This is the upper half of a hollow U handle that lifts a pool cleaner. Datum: the hub axis at mid-width, with x toward the bar, y along the axis and z up.

The lower half meets it at z = -30.5. From x = 110 back to the hubs that seam curves up on a 190 mm radius. At the seam the arms lie between y = ±169 and ±193, and the bar between x = 180 and 211. The hubs are 45 mm across.

Seats for 3.5 mm screws with 6.6 mm heads are at (36, ±181, -12.5), (194, ±179, -29.5) and (195.5, 0, -29.5). Foam in the bar rises 8 mm above the seam. Stay within 12 mm of the seam.

The owner lifts with 150 N on the bar, along x; the lower half shares it. Expect sun and chlorine. We build 20,000 a year.

A hand holds this part and the sun ages it, so it is moulded in ASA, with the screws sunk out of the palm's way.

The shell is 10 mm high with 2 mm walls, which leaves exactly the foam's 8 mm. Its sides lean 5 degrees, to leave the mould and suit the fingers, and its outer edges are rounded to 7.5 mm.

Taken alone as a simple beam 362 mm long, the bar sees 150 x 362 / 4 = 13.6 N m. On a channel 31 mm wide that is roughly 25 MPa, and the lower half takes more than half of it.

Each screw has a well 7.2 mm across with a 2 mm floor and a 3.9 mm hole. The wells' walls reach down to the seats, so that tightening a screw does not bend the skin. The arms stop 22.8 mm from the hub axis, 0.3 mm clear of the hubs.

CAD program (CadQuery, mm):

```python
"""Handle top."""

import math
import cadquery as cq

DRAFT = 1.0
GAP = 0.3
HUB_R = 22.5
HANDLE_WALL = 2
ARM_IN, ARM_OUT, BAR_IN, BAR_OUT = 169, 193, 180, 211
HANDLE_SEAM = -30.5
HANDLE_BEND_X = 110
HANDLE_BEND_R = 190
HANDLE_UP = 10
ROOT_SCREW = (36, 181)
TONGUE_Z = -19.5
TONGUE_T = 7
BAR_SCREWS = [(194, -179), (195.5, 0), (194, 179)]
CLEAR = 3.9
BOTH = (-1, 1)


def tan(degrees):
    return math.tan(math.radians(degrees))


def peg(tip, height, d):
    """A round boss, pin or hole: d across at its tip, and wider toward its root by the draft."""
    return cq.Solid.makeCone(d / 2, d / 2 + height * tan(DRAFT), height, cq.Vector(*tip), cq.Vector(0, 0, 1))


def rounded(w, h, r):
    return cq.Sketch().rect(w, h).vertices().fillet(r)


def handle_body(high, inset=0.0):
    """One half of the U, high above its seam; with inset, the room inside, which reaches past the seam."""
    lean = 5
    start = HANDLE_SEAM - bool(inset)
    top = HANDLE_SEAM + high + 1
    depth = top - (start - 1)
    grow = depth * tan(lean)
    opening = (
        cq.Workplane(cq.Plane((0, 0, top), (1, 0, 0), (0, 0, -1)))
        .placeSketch(rounded(2 * (BAR_IN + inset + grow), 2 * (ARM_IN + inset + grow), 6 + inset + grow))
        .extrude(depth, taper=lean)
    )
    body = (
        cq.Workplane("XY", origin=(0, 0, start))
        .placeSketch(rounded(2 * (BAR_OUT - inset), 2 * (ARM_OUT - inset), 18 - inset))
        .extrude(high - inset + bool(inset), taper=lean)
        .cut(opening)
        .faces(">Z")
        .edges()
        .fillet(7.5 - inset)
        .cut(cq.Workplane("XY", origin=(HANDLE_BEND_X - 400, 0, 0)).box(400, 500, 200, centered=(False, True, True)))
    )
    bend_z = HANDLE_SEAM + HANDLE_BEND_R
    for end in body.faces("<X").vals():
        arm = cq.Solid.revolve(
            end, 33.0 + inset, cq.Vector(HANDLE_BEND_X, 0, bend_z), cq.Vector(HANDLE_BEND_X, 1, bend_z)
        )
        body = body.union(cq.Workplane(obj=arm))
    return body


def handle_screws():
    """Place of each screw, and the height of the face on which the top half's boss bears: the hub's tongue, or the bottom half's boss."""
    return [(ROOT_SCREW[0], s * ROOT_SCREW[1], TONGUE_Z + TONGUE_T) for s in BOTH] + [(x, y, HANDLE_SEAM + 1) for x, y in BAR_SCREWS]


def handle_wells(grow=0.0):
    return [peg((x, y, z + 2 - grow), 23 + grow, 7.2 + 2 * grow) for x, y, z in handle_screws()]


room = handle_body(HANDLE_UP, HANDLE_WALL)
for well in handle_wells(2):
    room = room.cut(cq.Workplane(obj=well))

handle = handle_body(HANDLE_UP).cut(room)
for x, y, z in handle_screws()[:2]:
    handle = handle.union(cq.Workplane(obj=peg((x, y, z), 5, 10.6)))
handle = handle.cut(cq.Workplane("XY").box(HUB_R + GAP, 400, 100, centered=(False, True, True)))
for well in handle_wells():
    handle = handle.cut(cq.Workplane(obj=well))
for x, y, z in handle_screws():
    handle = handle.cut(cq.Workplane("XY", origin=(x, y, z - 1)).circle(CLEAR / 2).extrude(4))

result = handle
```
